To thread new wire into a straightener, an air cylinder presses an idler roll against a driven one, and the idler needs a carriage. With heights from the stand's lid and distances from the clamped idler's axis, the carriage runs on the lid in a guide slot 80 mm wide up to 20 mm high and 56 mm wide from there to 40 mm, starting 45 mm ahead of the axis and closed by a wall 100 mm behind it, where both widths end in corners of 8 mm radius; the roll's foot sits at 85 mm on an M20 bolt that reaches 23 mm down, and the cylinder's M20 x 1.5 stud, 26 mm long, points forward at 60 mm high from a shoulder 75 mm behind. It opens by 25 mm, ending on the wall, and presses with 4.7 kN (100 mm bore at 6 bar) on wire 110 mm high; scale falls on it; 20 are needed yearly.

Cylinder and wire act 50 mm apart in height, so the carriage is tilted by 4.7 kN x 50 mm = 235 N m. It therefore has a wide foot that the guide's lips hold down. Over the foot's length of 110 mm the lips see about 2.1 kN.

The part is milled from one block of C45, as an upside-down T. The foot measures 79.92 x 19.92 mm, which leaves 0.08 mm of play in the slot. The upper part is 55 mm wide in a gap of 56 mm, so that only the foot guides. It rises to 85 mm, where the roll's foot sits.

The back face lies 75 mm behind the roll's axis. There it meets the rod's shoulder, and after 25 mm of stroke the guide's wall. The rod's thread is 30 mm deep for a 26 mm stud, and the roll's is 31 mm deep for 23 mm of bolt.

CAD program (build123d, mm):

```python
"""Clamp slide."""

import math
from build123d import *

RUN = 0.08
Z0 = 1540  # height of the wire over the floor, as STAND_TOP is that of the lid; the part itself is drawn from the lid
STAND_TOP = 1430
ROLL_STANDOFF = 25
ADD, CUT = Mode.ADD, Mode.SUBTRACT
AXES = {"X": Vector(1, 0, 0), "Y": Vector(0, 1, 0), "Z": Vector(0, 0, 1)}
PITCH_OF = {4: 0.7, 5: 0.8, 6: 1, 8: 1.25, 10: 1.5, 12: 1.75, 16: 2, 20: 2.5, 24: 3, 30: 3.5, 36: 4}
CLEAR_OF = {4: 4.5, 5: 5.5, 6: 6.6, 8: 9, 10: 11, 12: 13.5, 16: 17.5, 20: 22, 24: 26, 30: 33, 36: 39}


def point(axis, along, u=0, v=0):
    """Across X, u and v are y and z; across Y, x and z; across Z, x and y."""
    return {"X": (along, u, v), "Y": (u, along, v), "Z": (u, v, along)}[axis]


def across(axis, along):
    return {"X": Plane.YZ.offset(along), "Y": Plane.XZ.offset(-along), "Z": Plane.XY.offset(along)}[axis]


def facing(way, x=0, y=0, z=0):
    """A place whose own z points that way."""
    return Location((x, y, z), {"+X": (0, 90, 90), "-X": (0, -90, -90), "+Y": (-90, 0, 180), "-Y": (90, 0, 0), "+Z": (0, 0, 0), "-Z": (180, 0, 0)}[way])


def polar(r, angle, about=(0, 0)):
    return about[0] + r * math.cos(math.radians(angle)), about[1] + r * math.sin(math.radians(angle))


def bearing_of(a, b):
    return math.degrees(math.atan2(b[1] - a[1], b[0] - a[0]))


def both(n):
    return -n, n


def oblong(u0, u1, v0, v1, r=0):
    return [(u0, v0, r), (u1, v0, r), (u1, v1, r), (u0, v1, r)]


def path(corners, closed=False):
    """Lines through corners (u, v) or (u, v, radius)."""
    runs = []
    for k, c in enumerate(corners):
        p, r = c[:2], c[2] if len(c) > 2 else 0
        if r:
            back, on = bearing_of(p, corners[k - 1]), bearing_of(p, corners[(k + 1) % len(corners)])
            half = ((on - back + 180) % 360 - 180) / 2
            leg = r / abs(math.tan(math.radians(half)))
            runs.append((polar(leg, back, p), polar(math.hypot(leg, r) - r, back + half, p), polar(leg, on, p)))
        else:
            runs.append((p,))
    with BuildLine() as line:
        for k, run in enumerate(runs):
            if (k or closed) and math.dist(runs[k - 1][-1], run[0]) > 1e-6:
                Line(runs[k - 1][-1], run[0])
            if len(run) == 3:
                ThreePointArc(*run)
    return line.wire()


def raise_face(axis, a, b, face, mode=ADD):
    with BuildSketch(across(axis, min(a, b))) as sketch:
        add(face)
    extrude(sketch.sketch, abs(b - a), dir=AXES[axis], mode=mode)


def prism(axis, a, b, corners, mode=ADD):
    raise_face(axis, a, b, Face(path(corners, True)), mode)


def boss(axis, a, b, d, *at, mode=ADD):
    with Locations(*[facing("+" + axis, *point(axis, (a + b) / 2, *p)) for p in at or [(0, 0)]]):
        Cylinder(d / 2, abs(b - a), mode=mode)


def bore(axis, a, b, d, *at):
    boss(axis, a, b, d, *at, mode=CUT)


class Screws:
    """A set of screws that point one way: their heads bear at seat, and the tapped piece begins at face."""

    def __init__(self, kind, d, length, way, seat, face, at):
        self.kind, self.d, self.length, self.seat, self.face, self.at = kind, d, length, seat, face, at
        self.way, self.axis, self.sign = way, way[1], int(way[0] + "1")
        self.name, self.hole, self.counterbore = f"{kind} M{d}x{length}", CLEAR_OF[d], round(1.5 * d + 3)

    def clear(self, sunk=0):
        bore(self.axis, self.seat, self.face, self.hole, *self.at)
        if sunk:
            bore(self.axis, self.seat, self.seat - self.sign * sunk, self.counterbore, *self.at)

    def tap(self, through=0):
        depth = through or self.length - self.sign * (self.face - self.seat) + (5.5 if self.d > 24 else 3.2) * PITCH_OF[self.d]  # room for the tap's lead
        bore(self.axis, self.face, self.face + self.sign * depth, self.d, *self.at)

    def places(self):
        return [facing("+-"[self.sign > 0] + self.axis, *point(self.axis, self.seat, *p)) for p in self.at]


HEX = "Hex bolt"
ROLL_SCREW = Screws(HEX, 20, 55, "-Z", ROLL_STANDOFF + 7, 0, [(0, 0)])
CLAMP_Z = STAND_TOP + 60
PISTON_THREAD = (20, 1.5)

with BuildPart() as slide:
    prism("Z", 0, 20 - RUN, oblong(*both(40 - RUN / 2), -35, 75, 9))
    prism("Z", 0, Z0 - ROLL_STANDOFF - STAND_TOP, oblong(*both(27.5), -35, 75, 9))
    with Locations((0, 0, Z0 - ROLL_STANDOFF - STAND_TOP)):
        ROLL_SCREW.tap()
    bore("Y", 45, 75, PISTON_THREAD[0], (0, CLAMP_Z - STAND_TOP))

result = slide.part
```
